- Upright between a robot's base and its turning sensor head; one each, 40 a year.
- Datum: lower end. The upper end is at 734.5.
- Lower end: a 40.3 mm square socket, 10 deep. Upper end: the same square, 2 deep. At both, M6 screws on a 29 square enter endwise.
- M4 screws on the faces' centre lines. Both sides: 264.5, 280.5, 429.5, 445.5. Left side also: 326.5, 414.5. Front: 21.5, 95.5, 498.5. Back: 54.5, 170.5, 326.5, 414.5, 498.5.
- Two 5 mm camera leads run up inside and twist by 175° each way.
- A 28 mm motor hangs beside the upper end, 38 from the axis.
- Load: 50 N sideways, 110 above the upper end.

An extruded 40 mm square profile in 6063-T6 does this job with a saw cut and some tapping. It has 4 mm walls and a cored port in each corner, on the 29 mm square. Tapped M6, 22 deep, the ports hold both ends, so nothing is welded and the column stays straight. The walls take M4 threads wherever a neighbour needs one.

The ports leave a round way of about 30 mm up the middle, ample for two leads that twist. Outside, 4 mm remain to the motor.

The push of 50 N acts 834.5 mm above the lower socket's rim: 42 N m. With a section modulus of 6,300 mm³ that is about 7 MPa, and the head moves about 1 mm. Strength doesn't set the size; the sockets, the leads and the flat faces for the neighbours do.

CAD program (CadQuery, mm):

```python
"""Column."""

import cadquery as cq

WALL = 3
DECK_Z = 420
SPEAKER_Z = 486
STOP_Z = 798
DECK_BOSS_L = 3.5
COLUMN, COLUMN_WALL, COLUMN_R, COLUMN_PORTS, COLUMN_THREAD = 40, 4, 4, 29, 22
FOOT_H = 24
FOOT_SOCKET = 10
BRACKET_ZS = (700, 865)
BRACKET_PITCH = 16
STOP_SCREWS = 88
POD_SCREWS = 74
ROUTER_Z = 540
ROUTER_SCREWS = 116
TRIM_SCREW_Z = 926
PAN_Z = 1160
PAN_SOCKET = 2
PLATE_TOP = DECK_Z - WALL - DECK_BOSS_L
COLUMN_Z = PLATE_TOP + FOOT_H - FOOT_SOCKET
COLUMN_L = PAN_Z + PAN_SOCKET - COLUMN_Z


def column_profile(length):
    """Hollow 40 x 40 profile with a screw port in each corner."""
    ports = cq.Workplane("XY").rarray(COLUMN_PORTS, COLUMN_PORTS, 2, 2)
    cavity = (
        cq.Workplane("XY")
        .rect(COLUMN - 2 * COLUMN_WALL, COLUMN - 2 * COLUMN_WALL)
        .extrude(length)
        .cut(ports.circle((COLUMN - COLUMN_PORTS) / 2).extrude(length))
    )
    return (
        cq.Workplane("XY")
        .rect(COLUMN, COLUMN)
        .extrude(length)
        .edges("|Z")
        .fillet(COLUMN_R)
        .cut(cavity)
        .cut(ports.circle(2.5).extrude(length))  # core size of M6
    )


def pair(z, pitch):
    return [z - pitch / 2, z + pitch / 2]


BRACKET_SCREW_ZS = [h for z in BRACKET_ZS for h in pair(z, BRACKET_PITCH)]
COLUMN_HOLES = {(1, 0, 0): BRACKET_SCREW_ZS, (-1, 0, 0): BRACKET_SCREW_ZS + pair(STOP_Z, STOP_SCREWS),  # M4, by the face that they enter
                (0, -1, 0): pair(SPEAKER_Z, POD_SCREWS) + [TRIM_SCREW_Z], (0, 1, 0): pair(ROUTER_Z, ROUTER_SCREWS) + pair(STOP_Z, STOP_SCREWS) + [TRIM_SCREW_Z]}

column = column_profile(COLUMN_L)
for z in (0, COLUMN_L - COLUMN_THREAD):
    column = column.cut(
        cq.Workplane("XY", origin=(0, 0, z))
        .rarray(COLUMN_PORTS, COLUMN_PORTS, 2, 2)
        .circle(3)
        .extrude(COLUMN_THREAD)
    )
for face, heights in COLUMN_HOLES.items():
    side = cq.Plane(origin=cq.Vector(face) * (COLUMN / 2), xDir=(0, 0, 1), normal=face)
    column = column.cut(
        cq.Workplane(side)
        .pushPoints([(z - COLUMN_Z, 0) for z in heights])
        .circle(2)
        .extrude(-(COLUMN_WALL + 1))
    )

result = column
```
